Needed: the case round the motor of a robot's joint drive, 2,400 a year. It holds the stator, the driver board and the rear cover. Depths are from its front face.

- Stator: 85 mm outside, laminations from 7.5 to 30.5 mm deep. Its rear windings reach 36 mm and are 80.6 mm across. Peak torque 6.7 N m; its heat must get out through the case.
- Inside the rear windings the rotor turns. Its encoder ring, 52 mm across, runs from 36.3 to 37.9 mm deep.
- In front: a bulkhead with a register 84.99 mm across and 1 mm long.
- Behind: a cover that seats at 38.5 mm, with an 82 mm register bore.
- Round board, 66 mm, its face at 39.5 mm, on three M2 screws on a 60 mm circle at 30, 150 and 270°. Motor and thermistor leads reach it within 30 mm of the axis, between 39 and 116°.
- Six M3 tie screws run right through on a 90.5 mm circle, at 45, 105, 135, 225, 285 and 315°.
- The drive is 96 mm across. A bearing behind the cover can push sideways with 0.8 kN.

A stator that is bonded over its whole length passes torque and heat straight into the wall. At 6.7 N m the bond sees 158 N over 6,100 mm², or 0.03 MPa. Strength is therefore not the issue, and 6061-T6 is cheaper than a stronger alloy and conducts heat well.

The piece is turned as a tube with a 5.5 mm wall. That is just enough for the 3.4 mm tie-screw holes, with 1 mm left on each side. The 85.05 mm bore ends on a shoulder at 30.5 mm, which sets the stator's depth.

A 2.5 mm floor closes the back, 1 mm clear of the windings. It is milled open to 64 mm so that the leads reach the board, and three 6 mm wide lugs are left for the board's screws. The board rests on the remaining edge.

A 1 mm high spigot, 81.94 mm across, centres the rear cover.

The part in CadQuery (millimetres):

```python
"""Large motor housing. z = 0 is the drive's mounting face; the housing's front face lies at z = -30, and its depth runs toward -z."""

import math
import cadquery as cq

SLIP = 0.06  # turned pilots and spigots
BOND = 0.05  # bonded seats
LEAD_IN = 0.4
CLEAR = {2: 2.2, 3: 3.4, 4: 4.5, 5: 5.5, 6: 6.6}
LIP = 2.5  # front wall, which holds the output bearing
RACE_W = 8
BOARD_D = 66
BOARD_PCD = 60
BOARD_SCREWS = (30, 150, 270)
TIE_M = 3
CLOSING_SCREWS = (105, 285)  # keep a drive shut while its cover is off

od = 96
gears = 18  # length of the two planetary stages
stator = 85
stack = 23
coil = 5.5  # height of the end windings

tie_pcd = (od + stator) / 2
z_race = -LIP - RACE_W
z_gears = z_race - gears
z_rim = z_gears - 1.5  # between bulkhead and motor housing
z_wall = z_gears - 2.5
z_iron = z_wall - 1 - coil
z_stack = z_iron - stack
z_board = z_stack - coil - 3.5

FOUR = range(45, 360, 90)


def ring_of(pcd, angles):
    return [(pcd / 2 * math.cos(math.radians(a)), pcd / 2 * math.sin(math.radians(a))) for a in angles]


ledge, rim, neck = z_board + 2.5, z_board + 1, stator - 3 - SLIP
r_out, r_neck = od / 2, neck / 2
r_seat, r_bore = (stator + BOND) / 2, (stator - 2.4) / 2
r_floor = (BOARD_PCD - 7) / 2

housing = (
    cq.Workplane("XZ")
    .polyline([
        (r_seat, z_rim - LEAD_IN), (r_seat + LEAD_IN, z_rim),
        (r_out - LEAD_IN, z_rim), (r_out, z_rim - LEAD_IN),
        (r_out, rim + LEAD_IN), (r_out - LEAD_IN, rim),
        (r_neck, rim),
        (r_neck, z_board + LEAD_IN), (r_neck - LEAD_IN, z_board),
        (r_floor, z_board), (r_floor, ledge),
        (r_bore, ledge),
        (r_bore, z_stack - LEAD_IN), (r_bore + LEAD_IN, z_stack),
        (r_seat, z_stack),
    ])
    .close()
    .revolve(360, (0, 0), (0, 1))
)

# leaves three lugs for the board
lugs = (
    cq.Workplane("XY", origin=(0, 0, z_board))
    .polarArray((BOARD_PCD + 6) / 2, BOARD_SCREWS[0], 360, len(BOARD_SCREWS))
    .rect(12, 6)
    .extrude(ledge - z_board)
    .edges("|Z")
    .fillet(1.5)
)
opening = (
    cq.Workplane("XY", origin=(0, 0, z_board))
    .circle(BOARD_D / 2 - 1)
    .extrude(ledge - z_board)
    .cut(lugs)
    .edges("|Z")
    .filter(lambda e: math.hypot(e.Center().x, e.Center().y) > BOARD_D / 2 - 1.1 and abs(e.Center().y) > 1)
    .fillet(1.6)
)
housing = housing.cut(opening)

board_holes = (
    cq.Workplane("XY", origin=(0, 0, ledge))
    .pushPoints(ring_of(BOARD_PCD, BOARD_SCREWS))
    .circle(2 / 2)
    .extrude(z_board - ledge)
)
tie_holes = (
    cq.Workplane("XY", origin=(0, 0, z_rim))
    .pushPoints(ring_of(tie_pcd, (*FOUR, *CLOSING_SCREWS)))
    .circle(CLEAR[TIE_M] / 2)
    .extrude(rim - z_rim)
)

result = housing.cut(board_holes).cut(tie_holes)
```
